A linear motor's magnet track has two upright steel yokes, 315 mm long, and this part joins them at the foot and sets their inner faces 8 mm apart within 0.02 mm. From the middle of its underside, each yoke is held by seven M3 screws at height 4 mm, entering 4 mm: one yoke's at -136.5 to 115.5 mm in steps of 42, the other's at the mirrored places. Five M3 screws come up through the base at -131, -68, -5, 58 and 121 mm and reach in 7 mm; the moving coil passes 9 mm above the base. The magnets draw the yokes together with roughly 500 N, centred 18 mm up. 200 are needed a year.

The width sets the coil's air gap, so both side faces are ground after milling. The bar is S235, 315 x 8 x 8 mm, nickel-plated against rust. At 8 mm high it leaves 1 mm under the coil.

The magnets tip each yoke inwards over the bar's upper edge, and the screws 4 mm below that edge hold it: 500 x 10/4 = 1,250 N, or about 180 N for each of seven M3 screws.

All fourteen side threads go right through. The two yokes' screws alternate every 21 mm, so they never meet inside the bar. The five threads from below also go through, and the screws end 1 mm under the top. Each passes 5.5 mm from the nearest side thread, centre to centre, which leaves 2.5 mm of steel between them.

The part in FreeCAD (millimetres):

```python
"""Track spacer."""

import FreeCAD as App
import Part
from FreeCAD import Vector

UP = Vector(0, 0, 1)
FRONT = Vector(0, -1, 0)
SIDES = (-1, 1)


def row(count, pitch, middle=0):
    """Evenly spaced places about a middle."""
    return [middle + (k - (count - 1) / 2) * pitch for k in range(count)]


POLE_PITCH, POLES = 10.5, 30  # north and south alternate along a yoke, and unlike poles face each other
TRACK_L = POLES * POLE_PITCH
SPACER = 8
YOKE_SCREWS = row(7, 4 * POLE_PITCH, -POLE_PITCH)  # the second yoke is the first turned round
TRACK_SCREWS = row(5, 6 * POLE_PITCH, -5)


def bore(d, depth, point, way):
    """A hole from a point on a face that looks that way."""
    return Part.makeCylinder(d / 2, depth, point, way * -1)


spacer = Part.makeBox(TRACK_L, SPACER, SPACER, Vector(-TRACK_L / 2, -SPACER / 2, 0))
holes = [bore(3, SPACER, Vector(x, 0, SPACER), UP) for x in TRACK_SCREWS]
holes += [bore(3, SPACER, Vector(s * x, -SPACER / 2, SPACER / 2), FRONT) for s in SIDES for x in YOKE_SCREWS]

result = spacer.cut(holes)
Part.show(result)
```
